A toy robot's head wants a round ear on each side, as decoration. The head is two shells, front and back, that meet in a plane through the ears' axis.

Measure outward from the head's centre plane. The shells form a 17.3 mm round hole for the ear. Round the hole's edge, the head's surface is about 30 to 31 mm out. Inside, a stop on the back shell stands at 25.8 mm. The shells' inner wall lies about 27.5 mm out at 10 mm above the axis, and further out below it.

The ear must stay clear of the arms: they can be turned over the top by hand, and a pad on each forearm then passes the ear at 35.6 mm. Children will pull and twist it, and EN 71-1 applies, so nothing may come off or be sharp. Both sides must take the same piece: 200,000 a year.

Because the hole is split by the shells' joint, the ear can be laid in before the head is closed, and can be wider inside than the hole. Two lugs at its foot, 5 mm wide and 21 mm over their ends, stand 2 mm past the 17 mm body, above and below. They are 1.3 mm thick and lie between the stop and the shells' inner wall. A pull then loads the lugs against the shells. A little cement keeps the ear from turning and rattling.

From its foot, the body is straight for 4.6 mm, then tapers to 10.5 mm at 35 mm from the centre, with rounded edges. That leaves 0.6 mm to the passing arm, so the ear can't be made longer. Eight shallow flutes decorate the cone.

It is moulded in black ABS. The inside is hollowed to walls of about 1.5 mm, so the thick end does not sink. The piece is symmetrical and fits either side.

The model, in FreeCAD:

```python
"""Ear cap. About x, from its foot inside the head."""

import math
import FreeCAD as App
import Part
from FreeCAD import Vector

WALL = 1.5
LINE_W = 0.7
EAR_D = 17
EAR_TIP_D = 10.5
EAR_FOOT = 25.9
EAR_KNEE = 30.5
EAR_TIP = 35
EAR_FLUTES = 8
EAR_LUG_W, EAR_LUG_H, EAR_LUG_T = 5, 21, 1.3


def loop(points):
    """The closed wire of an outline of (point, radius)."""
    ends, edges = [], []
    for (before, _), (here, radius), (after, _) in zip([points[-1], *points], points, [*points[1:], points[0]]):
        if radius:
            back, on = (before - here).normalize(), (after - here).normalize()
            half = back.getAngle(on) / 2
            ends.append([here + back * (radius / math.tan(half)),
                         here + (back + on).normalize() * (radius / math.sin(half) - radius),
                         here + on * (radius / math.tan(half))])
        else:
            ends.append([here])
    for this, following in zip(ends, [*ends[1:], ends[0]]):
        if len(this) == 3:
            edges.append(Part.Arc(*this).toShape())
        edges.append(Part.makeLine(this[-1], following[0]))
    return Part.Wire(edges)


def turned(profile):
    """A profile of (r, along) revolved about x; a third number rounds the corner."""
    points = [(Vector(p[1], 0.8 * p[0], 0.6 * p[0]), p[2] if len(p) > 2 else 0) for p in profile]
    return Part.Face(loop(points)).revolve(Vector(0, 0, 0), Vector(1, 0, 0), 360)


knee, tip = EAR_KNEE - EAR_FOOT, EAR_TIP - EAR_FOOT
ear = turned([(0, 0), (EAR_D / 2, 0), (EAR_D / 2 - 0.1, knee, 1), (EAR_TIP_D / 2, tip, 0.8), (0, tip)])

core = turned([(0, 0), (EAR_D / 2 - 0.5, 0), (EAR_D / 2 - 0.5, knee), (EAR_TIP_D / 2 - 0.4, tip), (0, tip)])
inner, outer = EAR_TIP_D / 2 - 0.5, EAR_D / 2 - 0.9
flute = Part.makeBox(tip - knee, outer - inner, LINE_W, Vector(knee, inner, -LINE_W / 2))
flutes = [flute.rotated(Vector(0, 0, 0), Vector(1, 0, 0), 360 * k / EAR_FLUTES).cut(core) for k in range(EAR_FLUTES)]
ear = ear.cut(flutes)

# Two lugs catch behind the shells
lugs = Part.makeBox(EAR_LUG_T, EAR_LUG_W, EAR_LUG_H, Vector(0, -EAR_LUG_W / 2, -EAR_LUG_H / 2))
lugs = lugs.makeFillet(1, [e for e in lugs.Edges if abs(e.Length - EAR_LUG_T) < 1e-6])
ear = ear.fuse(lugs).removeSplitter()

ear = ear.cut(turned([(0, 0), (EAR_D / 2 - WALL, 0), (EAR_D / 2 - WALL - 0.1, knee - 0.5),
                      (EAR_TIP_D / 2 - 0.8, tip - WALL), (0, tip - WALL)]))

result = ear.removeSplitter()
Part.show(result)
```
